A carriage slides up and down on steel rods 12 mm across, and a coil spring round each rod pushes it down. We need the piece between carriage and spring. It must also keep the spring off the rod, shut the ball bushings into the carriage, and end the upward travel.

Datum: the carriage's top face, up positive.

- Carriage bore 21.02, with the upper bushing's end 3.2 below the face.
- Spring: 19.6 inside, 24 outside, 65 long as fitted, pushing with 82 N and up to 118 N.
- A loose steel bar on top of the spring moves along your piece; its hole is 18.6.
- A rubber ring, 12.4 x 18, hangs with its underside at 101. Contact must come after 10 mm of travel.

A hard knock may put 200 N through the piece. Dust and some damp. 3200 a year.

One turned piece can do all four jobs: a spigot for the bore, a collar for the spring, and a long sleeve that guides the spring and meets the rubber. I turn it from acetal rod, which slides well and will not score the rod or the bar.

The sleeve ends 91 above the carriage, which leaves the 10 mm of travel. It is 18 across: 0.8 inside the spring all round, 0.3 inside the bar's hole, and as wide as the rubber ring. The 12.5 bore stays 0.25 off the rod, so the bushings do the guiding. A knock of 200 N on 132 mm² is under 2 MPa.

The collar is 26 x 2, a little wider than the spring. The spigot is 21.10 across, 0.08 over the bore, and presses in without a fastener. At 3 long it stops 0.2 short of the bushing, so the collar seats first.

The slender sleeve is turned against a centre; the spigot follows after parting off.

CAD program (FreeCAD, mm):

```python
"""Spring seat."""

import FreeCAD as App
import Part
from FreeCAD import Vector

BUMP = 10
BOX_T = 3
BOX_Z = (30, 228)
CARRIAGE, CARRIAGE_Z = (108, 28, 65), 51
BUSH_SEAT = 21.02
COLLAR_D, COLLAR_T, SEAT_D, SEAT_BORE = 26, 2, 18, 12.5  # the seat's sleeve guides the spring and meets the bump buffer
SEAT_SPIGOT = (BUSH_SEAT + 0.08, 3)  # pressed into the bore
BUMP_BUFFER = (12.4, 18, 8)
SPRING_Z = CARRIAGE_Z + CARRIAGE[2] + COLLAR_T
SEAT_L = BOX_Z[1] - BOX_T - BUMP_BUFFER[2] - BUMP - SPRING_Z + COLLAR_T


def turned(profile):
    """A solid of revolution about z from (radius, z) corners."""
    points = [Vector(r, 0, z) for r, z in profile]
    face = Part.Face(Part.makePolygon(points + points[:1]))
    return face.revolve(Vector(0, 0, 0), Vector(0, 0, 1), 360)


def seat_profile():
    """A sleeve that stands on a collar at z = 0."""
    r, sleeve, spigot, low = SEAT_BORE / 2, SEAT_D / 2, SEAT_SPIGOT[0] / 2, -SEAT_SPIGOT[1]
    return [(r, SEAT_L - 0.5), (r + 0.5, SEAT_L), (sleeve - 0.5, SEAT_L), (sleeve, SEAT_L - 0.5), (sleeve, COLLAR_T), (COLLAR_D / 2, COLLAR_T),
            (COLLAR_D / 2, 0), (spigot, 0), (spigot, low + 0.3), (spigot - 0.3, low), (r, low)]


seat = turned(seat_profile())

result = seat
Part.show(result)
```
